A toothed belt runs on a small motor pulley at 16,640 rpm. The pulley has a fixed flange at one end only, so that its teeth can be cut from the other. This part closes the open end and keeps the belt on.

Requirements, measured from the end face of the toothed rim:

- The pulley, in aluminium, ends in a spigot 16.06 mm in diameter and 2.5 mm long, with a 0.3 mm chamfer at its end.
- The teeth are 30.7 mm across their tips; the belt's back runs at 34.1 mm diameter.
- A fixed bearing housing faces the pulley 5 mm from the rim.
- A fixed post stands 29 mm from the axis.
- The belt only nudges the part sideways, but it must never work loose.
- The surroundings are wet with pesticide mist.
- 300 pieces a year.

Nothing but the belt's edge touches this ring, so the task is to hold it on a very short spigot at high speed. I turn it from 7075-T73, like the pulley light and equal in thermal expansion, so the fit doesn't change as the drive warms up.

The bore is 16.00 mm, which gives a press fit with 0.06 mm of interference and needs no screws that could upset the balance. The flange itself is 1.5 mm thick. Round the bore it grows to 2.5 mm over a diameter of 22 mm, so it covers the spigot's full length, of which 1.7 mm grips between the chamfers, and the fit has a 3 mm wall behind it. A 0.5 mm chamfer clears the corner at the spigot's root, so the flange seats flat on the rim.

The outside is 35.7 mm across. It stands 0.8 mm above the belt's back and leaves 11 mm to the post; the bearing housing is 2.5 mm away.

The temper matters. The press fit keeps the ring under a steady hoop tension of about 140 to 190 MPa, across the bar's grain. In the commoner T6 it could crack there from 50 to 100 MPa when wet, and come off; anodising doesn't reliably prevent that. T73 stands about 300 MPa.

CAD program (build123d, mm):

```python
"""Motor flange, of 7075-T73: in T6 the press fit could crack it when wet."""

import math
from build123d import *

BELT_PITCH = 5
BELT_LINE = 0.57
MOTOR_TEETH = 20
FLANGE_T = 1.5
FLANGE_H = 2.5


def outline(points):
    """A face through corners (x, y) or (x, y, radius)."""
    with BuildSketch(mode=Mode.PRIVATE) as face:
        flat = [p[:2] for p in points]
        anticlockwise = sum(a[0] * b[1] - b[0] * a[1] for a, b in zip(flat, flat[1:] + flat[:1])) > 0
        Polygon(*(flat if anticlockwise else flat[::-1]), align=None)
        for x, y, radius in (p for p in points if len(p) == 3):
            fillet(face.vertices().sort_by_distance((x, y, 0))[0], radius)
    return face.sketch


def turned(profile, axis=Axis.Z, mode=Mode.ADD):
    """Revolves a profile of (radius, length) about Z or X."""
    plane = Plane.XZ if axis == Axis.Z else Plane.YX
    revolve(plane * outline(profile), axis, mode=mode)


def pulley_r(teeth):
    return round(teeth * BELT_PITCH / 2 / math.pi - BELT_LINE, 2)


SPIGOT_D = 16
SPIGOT_L = 2.5


def flange_profile(teeth):
    r, bore = pulley_r(teeth) + FLANGE_H, SPIGOT_D / 2
    return [(bore, 0.5), (bore + 0.5, 0), (r, 0), (r, FLANGE_T), (bore + 3, FLANGE_T), (bore + 3, SPIGOT_L), (bore, SPIGOT_L)]


profile = flange_profile(MOTOR_TEETH)

with BuildPart() as piece:
    turned(profile)

result = piece.part
```
